Rear half of a robot's head, which also carries its hat. Datum: neck axis, +y backward, heights above the floor, in mm.

- Skin given by the stylist: 1,181 to 1,427 high, 188 wide, back at y = 98. It meets the face at y = 4.
- A frame plate inside has its rear face at y = 17. M3 screws from behind pass it at (0, 1,274) and (±30, 1,336) into the face.
- Round ear lights, 78 across with a 62 spigot, sit on both sides at y = 4, height 1,295, over the seam. They are fixed to the face.
- The hat is held by two M3 screws, 30° either side of straight back, at height 1,376. They are undone at service, and the hat's seats lie 70 from the hat's own axis, which is 2 behind the neck's.
- The neck passes below while the head nods 15° each way about an axis at height 1,218. The neck is round, 46 across at height 1,181 and widening to 70 at 1,162.
- 150 a year, indoors.

The head is opened from behind, so this shell comes off with three screws once the hat is gone. It is printed in resin with a 2.5 mm wall, then sanded and painted; a head of this shape wouldn't repay a mould at 150 a year.

Three 12 mm bosses reach in to the frame plate. Each clamps a 3 mm floor and has a 7.5 mm bore for a sunk head. A 2 mm rib ties the upper pair together.

For the hat, two 8 mm bosses stand out through the skin to its seats, with bonded M3 brass inserts, since those screws are undone often. The hat covers them.

Half of each ear's pocket is here, 62 mm across, inside an 81 mm rim that backs the ear light. The neck opening is an oval of 55 × 86 mm, longer fore and aft for the nod. At the back it reaches y = 43, but the skin's lower edge only y = 42, so over some 20 mm a level rim would run out to a sharp, brittle edge. The rim therefore slopes up by 3.5° from the face to the back, where it lies 2.4 mm higher and is over 1 mm wide. A shorter oval would also blunt it, but would take room from the nod. Fine grooves, 1 mm wide and 0.6 mm deep, ring the ears.

The part in CadQuery (millimetres):

```python
"""Head back."""

import math
import cadquery as cq

SIDES = (1, -1)
CLEAR = {2.5: 2.9, 3: 3.4, 4: 4.5, 5: 5.5, 6: 6.6, 8: 9}  # ISO 273 clearance holes
INSERT = {3: (4, 6), 4: (5, 8)}  # threaded brass inserts: across, long
FAR = 1000
HEAD = ((1181, 31, -48, 42, 0, 2.1, 0, 0), (1195, 46, -63, 55, 1, 2.1, 0, 0), (1215, 64, -75, 72, 3, 2.1, 0, 0),
        (1235, 78, -81, 85, 4, 2.1, 0, 0), (1258, 88, -84, 94, 5, 2.1, 0, 0), (1282, 93, -85, 98, 5, 2.1, 0, 0),
        (1310, 94, -86, 98, 5, 2.1, 0, 0), (1334, 89, -84, 90, 4, 2.1, 0, 0), (1348, 82, -79, 83, 3, 2, 0, 0),
        (1362, 73, -71, 75, 2, 2, 0, 0), (1400, 49, -47, 51, 2, 2, 0, 0), (1418, 29, -27, 31, 2, 2, 0, 0), (1427, 11, -9, 13, 2, 2, 0, 0))
TURNS, CREASE = (0, 10, 18, 27, 39, 55, 72, 90, 112, 135, 157, 180), 23  # degrees from the front: a section's points, the facet's edge
RESIN_WALL = 2.5
SEAM = 0.15
BOND = 0.1
GROOVE_W, GROOVE_DEEP = 1, 0.6  # the lines on the head
LINK_T = 3
SERVO_W = 28
HEAD_SPLIT, NECK_OPENING = 4, (27.5, 43)
RIM_SLOPE = 3.5  # degrees, up from the face to the back
HEAD_SCREWS = ((0, 1274), (30, 1336), (-30, 1336))
EAR_AT = (4, 1295)
EAR_D = 78
EAR_X = 94
EAR_POCKET = 62
EAR_FLOOR_X = 84
EAR_LINE_D = 96
EAR_BOARD_Y = -1
CAMERA_Z = 1374
HAT_Y = 2
HAT_TOP = 1436
CROWN = ((77.5, 1360), (68, HAT_TOP))
HAT_SCREWS = (150, -150)
HAT_GRIP = 2.3


def ring(z, half, front, back, mid, n, facet, x):
    """The points of one section, from the middle of the back round by +x."""
    points = []
    for turn in (*TURNS[::-1], *(-t for t in TURNS[1:-1])):
        s, c = math.sin(math.radians(turn)), math.cos(math.radians(turn))
        r = (abs(s) ** n + abs(c) ** n) ** (-1 / n)
        y = mid - r * c * (mid - front + facet if c > 0 else back - mid) + facet * max(1 - (turn / CREASE) ** 2, 0)
        points.append(cq.Vector(x + half * r * s, y, z))
    return points


def faired(rows, step):
    """Rows at even steps, on curves that pass through the given ones and never overshoot them."""
    runs = [math.hypot(b[0] - a[0], max(abs(v - u) for u, v in zip(a[1:4], b[1:4]))) for a, b in zip(rows, rows[1:])]
    rates = [[(v - u) / h for u, v in zip(a, b)] for a, b, h in zip(rows, rows[1:], runs)]
    slopes = [rates[0], *([2 * p * q / (p + q) if p * q > 0 else 0 for p, q in zip(a, b)] for a, b in zip(rates, rates[1:])), rates[-1]]
    count, out = round(sum(runs) / step), []
    for i in range(count + 1):
        s, k = i * sum(runs) / count, 0
        while k < len(runs) - 1 and s > runs[k]:
            s, k = s - runs[k], k + 1
        t, h = s / runs[k], runs[k]
        out.append([(1 + 2 * t) * (1 - t) ** 2 * a + t * (1 - t) ** 2 * h * p + t * t * (3 - 2 * t) * b + t * t * (t - 1) * h * q
                    for a, b, p, q in zip(rows[k], rows[k + 1], slopes[k], slopes[k + 1])])
    return out


STEP = 20


def skin(rows, inset=0.0):
    """The smooth solid through rows, or what lies inset inside it; an end stays at its height where the skin is steep, and moves in too where it is nearly flat."""
    grid = [ring(*row) for row in faired(rows, STEP)]
    knots = [180 - t for t in (*TURNS[::-1], *(-t for t in TURNS[1:]))]
    wires = []
    for i, row in enumerate(grid):
        below, above = grid[max(i - 1, 0)], grid[min(i + 1, len(grid) - 1)]
        line = cq.Edge.makeSpline(row, periodic=True, parameters=knots)
        points = [p + line.tangentAt(k, mode="parameter").cross(b - a).normalized() * inset
                  for p, k, a, b in zip(row, knots, below, above)]
        if i in (0, len(grid) - 1):
            level = sum(p.z for p in points) / len(points)
            points = [cq.Vector(p.x, p.y, level) if abs(level - row[0].z) > 0.6 * abs(inset) else p + (b - a) * ((row[0].z - p.z) / (b.z - a.z))
                      for p, a, b in zip(points, below, above)]
        wires.append(cq.Wire.assembleEdges([cq.Edge.makeSpline(points, periodic=True, parameters=knots)]))
    return cq.Workplane(obj=cq.Solid.makeLoft(wires))


def hat_radius(z):
    (r0, z0), (r1, z1) = CROWN
    return r0 + (r1 - r0) * (z - z0) / (z1 - z0)


def head_lines():
    """A ring round each ear."""
    return (
        cq.Workplane("YZ")
        .center(*EAR_AT)
        .circle((EAR_LINE_D + GROOVE_W) / 2)
        .circle((EAR_LINE_D - GROOVE_W) / 2)
        .extrude(EAR_X, both=True)
        .cut(skin(HEAD, GROOVE_DEEP))
    )


def rods_y(y, d, length):
    """Rods on the head's screws, from y towards the back."""
    return cq.Workplane("XZ", origin=(0, y, 0)).pushPoints(HEAD_SCREWS).circle(d / 2).extrude(-length)


def rod_x(x, at, d, length):
    """A rod along x, centred on at in y and z."""
    return cq.Workplane("YZ", origin=(x, 0, 0)).center(*at).circle(d / 2).extrude(length)


seat = SERVO_W / 2 + LINK_T

# The hollow, less the screw bosses and a rib
floor, ceiling = HEAD[0][0] + RESIN_WALL, HEAD[-1][0] - RESIN_WALL
room = (
    skin(HEAD, RESIN_WALL)
    .intersect(cq.Workplane("XY", origin=(0, 0, floor)).rect(FAR, FAR).extrude(ceiling - floor))
    .cut(rods_y(seat, 12, 130))
    .cut(cq.Workplane("XY").box(90, 95, 2, centered=(True, False, True)).translate((0, 25, HEAD_SCREWS[1][1])))
)

back = skin(HEAD).cut(head_lines()).cut(room)

# Ears
for side in SIDES:
    back = (
        back.union(rod_x(side * (EAR_FLOOR_X - 5), EAR_AT, EAR_D + 3, side * (EAR_X - EAR_FLOOR_X + 5)))
        .cut(rod_x(side * EAR_FLOOR_X, EAR_AT, EAR_POCKET, side * 20))
        .cut(rod_x(side * EAR_FLOOR_X, (EAR_BOARD_Y, EAR_AT[1]), 16, -side * 8))  # the light board is screwed to the face alone
    )

# The half behind the split, with the neck opening and the screw holes
back = (
    back.intersect(
        cq.Workplane("XY")
        .box(2 * FAR, FAR, 4 * FAR, centered=(True, False, True))
        .translate((0, HEAD_SPLIT + SEAM, 0))
    )
    .cut(cq.Workplane("XY", origin=(0, 0, HEAD[0][0] - 1)).ellipse(*NECK_OPENING).extrude(14))
    .cut(rods_y(seat, CLEAR[3], 3))
    .cut(rods_y(seat + 3, 7.5, 120))
)

# keeps the rim blunt behind the neck
back = back.cut(
    cq.Workplane("XY")
    .box(2 * FAR, 2 * FAR, 20, centered=(True, True, False))
    .translate((0, 0, -20))
    .rotate((0, 0, 0), (1, 0, 0), RIM_SLOPE)
    .translate((0, HEAD_SPLIT, HEAD[0][0]))
)

# Bosses for the hat's screws: blind holes for bonded inserts, with room for the screw's tip
across, length = INSERT[3]
for turn in HAT_SCREWS:
    way = cq.Vector(math.sin(math.radians(turn)), -math.cos(math.radians(turn)), 0)
    start = cq.Vector(0, HAT_Y, CAMERA_Z + 2) + way * (hat_radius(CAMERA_Z + 2) - 3.2 - HAT_GRIP)
    plane = cq.Plane(origin=start, xDir=cq.Vector(0, 0, 1), normal=way * -1)
    back = (
        back.union(cq.Workplane(plane).circle(8 / 2).extrude(12))
        .cut(cq.Workplane(plane).circle((across + BOND) / 2).extrude(length + 2))
    )

result = back
```
